- Carries the closing lever of a clip that joins two skis, and stops the right ski rising past the left.
- Datum: deck z = 0, seam x = 0, lever's centre line y = 0; right ski at +x.
- Held by M5 studs at x = -31 and -17.5, with nuts 8 across flats.
- Lever: 2.5 mm grooved pin along y at x = -8, z = 9.15. Its fork is 10.6 wide inside and 3.6 deep behind the pin's centre, with a spring washer pressed to 0.5 on each side. Shut, its heel rests at z = 4, x = -41 to -35.
- Hook plate on the right ski: foot face at y = -19.75; an arm crosses from there to y = 8, at x = -4.2 to 3 and widening to x = -7 at its root, underside z = 3.2.
- Loads: up to 1,100 N toward +x at the pin; 450 N upward from the right ski's deck.
- The skis may meet with a 1 mm step.
- Ice, wet, -30 to 40 °C; low mass.
- 3,000 a year.

The 450 N lift sizes this part. A tab 3 mm thick reaches 7 mm over the right ski and passes 0.2 mm under the hook's arm. Ramps of 30° above and below its end take up the 1 mm step and leave 5.3 mm flat. Aluminium 7075-T6 keeps it light. With the load at the seam, the section at the inner stud hole sees 450 × 17.5 × 6 / (11 × 4²) = 268 MPa, over the 240 MPa that the commoner 6061-T6 is sure to hold before it yields. With the load at the end of the tab's flat it is 450 × 22.8 × 6 / (11 × 4²) = 350 MPa. 7075-T6 holds at least 450 MPa and is only 4% heavier. This still needs a test.

The seat is 4 mm thick and 16.5 mm wide, and is the lever's stop when shut. A lug 9.6 mm wide fills the fork less its two washers. Its pin hole is 2.5 mm, for a press fit. Its top corner away from the seam is chamfered 1.2 mm, so that the fork's root swings past, and the square one toward the seam stops the open lever.

For 3,000 a year it is milled from bar in two set-ups, with 2 mm corners in plan. The pin hole is drilled in a jig, and the part is tumbled and anodised, as 7075-T6 corrodes sooner than 6061-T6 in the wet.

The model, in OpenSCAD:

```openscad
// Latch base, milled from aluminium 7075-T6.

$fn = 96;

RIGHT = 1;
REACH = 170;
LATCH_STUDS = [-31, -17.5];  // the inner one lies under the lever
HOOK_Y = -28;
CLIP_W = 16.5;
LATCH_END = -39.5;
STUD_HOLE = 5.5;
NUT_ROOM = 10.6;
CORNER = 2;
TAB_REACH = 7;
TAB_NOSE = 1.5;
RAMP = 1;  // lead-ins that bring the skis level as they meet
RAMP_ANGLE = 30;
RAMP_L = RAMP / tan(RAMP_ANGLE);
SEAT_H = 4;
TAB_T = 3;
HOOK_T = 7;
PLAY = 0.2;
PIVOT_X = -8;
PIN_D = 2.5;
KNUCKLE_R = 3;
LUG_CHAMFER = 1.2;
WAVE_H = 0.5;  // a wave washer, 0.9 high when free, is pressed to this on each side of the lug, and keeps the lever down for touring
LUG_W = NUT_ROOM - 2 * WAVE_H;
WIRE_D = 2.5;
OVER_CENTRE = 0.9;  // the lever pulls the hook plate by a wire loop, whose pull passes this far below the pivot
LOOP_Z = HOOK_T + WIRE_D / 2;
PIVOT_Z = LOOP_Z + OVER_CENTRE;
LEVER_TOP = PIVOT_Z + KNUCKLE_R;
eps = 0.01;

half = CLIP_W / 2;
rear = HOOK_Y + CLIP_W / 2 + PLAY;
step = PIVOT_X + KNUCKLE_R;

// The wedge that leaves a lead-in at the end of a tab, which points along way; it slopes up or down from the face at z.
module ramp(way, z, up) {
    rise = eps * tan(RAMP_ANGLE);
    rotate([90, 0, 0])
        linear_extrude(2 * REACH, center = true)
            polygon([
                [way * (TAB_REACH - RAMP_L - eps), z - up * rise],
                [way * (TAB_REACH + eps), z - up * rise],
                [way * (TAB_REACH + eps), z + up * (RAMP + rise)]
            ]);
}

// The plan of the latch, with its outer and inner corners rounded.
module outline() {
    offset(r = -CORNER)
        offset(r = 2 * CORNER)
            offset(delta = -CORNER)
                polygon([
                    [LATCH_END, half], [LATCH_END, -half], [step, -half], [step, rear],
                    [TAB_REACH, rear], [TAB_REACH, TAB_NOSE], [0, half]
                ]);
}

module latch() {
    difference() {
        linear_extrude(TAB_T) outline();  // its shear tab reaches over the right ski
        ramp(RIGHT, 0, 1);
        ramp(RIGHT, TAB_T, -1);
    }
}

module seat() {
    linear_extrude(SEAT_H)
        intersection() {
            outline();
            translate([LATCH_END, -half]) square([step - LATCH_END, CLIP_W]);
        }
}

module lug() {
    translate([PIVOT_X, 0, 0])
        rotate([90, 0, 0])
            linear_extrude(LUG_W, center = true)
                polygon([
                    [-KNUCKLE_R, 0],
                    [KNUCKLE_R, 0],
                    [KNUCKLE_R, LEVER_TOP],
                    [-KNUCKLE_R + LUG_CHAMFER, LEVER_TOP],
                    [-KNUCKLE_R, LEVER_TOP - LUG_CHAMFER]
                ]);
}

module stud_holes() {
    for (x = LATCH_STUDS)
        translate([x, 0, -eps])
            cylinder(d = STUD_HOLE, h = SEAT_H + 2 * eps);
}

module pin_hole() {
    translate([PIVOT_X, 0, PIVOT_Z])
        rotate([90, 0, 0])
            cylinder(d = PIN_D, h = 2 * LUG_W, center = true);
}

difference() {
    union() {
        latch();
        seat();
        lug();
    }
    stud_holes();
    pin_hole();
}
```
